Along each side of a drone's frame, cables run from nose to tail on the outside of a box beam. They need a cover that guides them and keeps power apart from signals. There are two per aircraft, 2,000 a year.

Take the middle of the beam's outer face as datum, x along it and z up. The beam is 260 mm long and 60 mm high, with 3 mm corner radii. Above the middle run two power cables of 6.5 mm. Below it run signal leads of 4.5 and 3 mm. All of them enter and leave at the ends.

Four M5 bolts come out of the face at x ±36 and ±88, z 0. They stick out 11 mm and take locknuts 8 mm across flats, which must stay reachable with a socket. Expect rain, dust and knocks from handling.

The section is the same all along, so this is a 6063-T6 extrusion, sawn to 196 mm, drilled in a jig and anodised.

It has two channels, each 17 mm high and 13.5 mm deep inside, with a flat land between them. The beam closes their open backs. The upper channel takes the two power cables side by side, 13 mm in all, and the lower one takes the signal leads.

The bolts pass through the land in four 5.5 mm holes, so the nuts that are there anyway hold the duct. The 14 mm gap between the channels leaves room for a socket. The channels stand 15 mm out, so the 11 mm bolt ends don't protrude.

The duct is 54 mm high, which is the flat part of the beam's face. Walls are 1.5 mm throughout, and the outer corners are rounded.

The model, in FreeCAD:

```python
"""Cable duct."""

import FreeCAD as App
import Part
from FreeCAD import Vector
from math import sin, tan

BEAM_R = 3
PACK_PITCH = 124
GUIDE_BOLT_Y = 26
DUCT_L, DUCT_H, DUCT_DEPTH, DUCT_WALL, DUCT_LAND = 196, 60, 15, 1.5, 7


def corner(a, b, c, r):
    """Start, middle and end of the arc that rounds the corner b."""
    u, v = (a - b).normalize(), (c - b).normalize()
    half = u.getAngle(v) / 2
    return b + u * (r / tan(half)), b + (u + v).normalize() * (r / sin(half) - r), b + v * (r / tan(half))


def rounded_path(points, radii):
    count, edges, spans = len(points), [], []
    for k, (p, r) in enumerate(zip(points, radii)):
        spans.append(corner(points[k - 1], p, points[(k + 1) % count], r) if r else (p, None, p))
    for k, (start, middle, end) in enumerate(spans):
        if middle is not None:
            edges.append(Part.Arc(start, middle, end).toShape())
        edges.append(Part.LineSegment(end, spans[(k + 1) % count][0]).toShape())
    return Part.Wire(edges)


def mirrored(half):
    """A whole outline from its half on +u."""
    return [*half, *[(-p[0], *p[1:]) for p in half[::-1] if p[0]]]


CLEAR = {2: 2.4, 3: 3.4, 4: 4.5, 5: 5.5, 6: 6.6, 8: 8.4}

GUIDE_BOLTS = [e * PACK_PITCH / 2 + s * GUIDE_BOLT_Y for e in (-1, 1) for s in (-1, 1)]
DUCT_HOLES = [Part.makeCylinder(CLEAR[5] / 2, 3.5, Vector(x, DUCT_WALL + 0.5, 0), Vector(0, -1, 0)) for x in GUIDE_BOLTS]


def duct_section():
    """Two channels and the land between them: u up the beam, v away from it."""
    w, land, top, deep = DUCT_WALL, DUCT_LAND, DUCT_H / 2 - BEAM_R, DUCT_DEPTH
    half = [(land, w, 0.5), (land, deep, 2), (top, deep, 4), (top, 0, 0), (top - w, 0, 0), (top - w, deep - w, 2.5), (land + w, deep - w, 0.5), (land + w, 0, 2)]
    outline = mirrored(half)
    return Part.Face(rounded_path([Vector(-DUCT_L / 2, v, u) for u, v, r in outline], [r for u, v, r in outline]))


duct = duct_section().extrude(Vector(DUCT_L, 0, 0))
duct = duct.cut(DUCT_HOLES)

result = duct
Part.show(result)
```
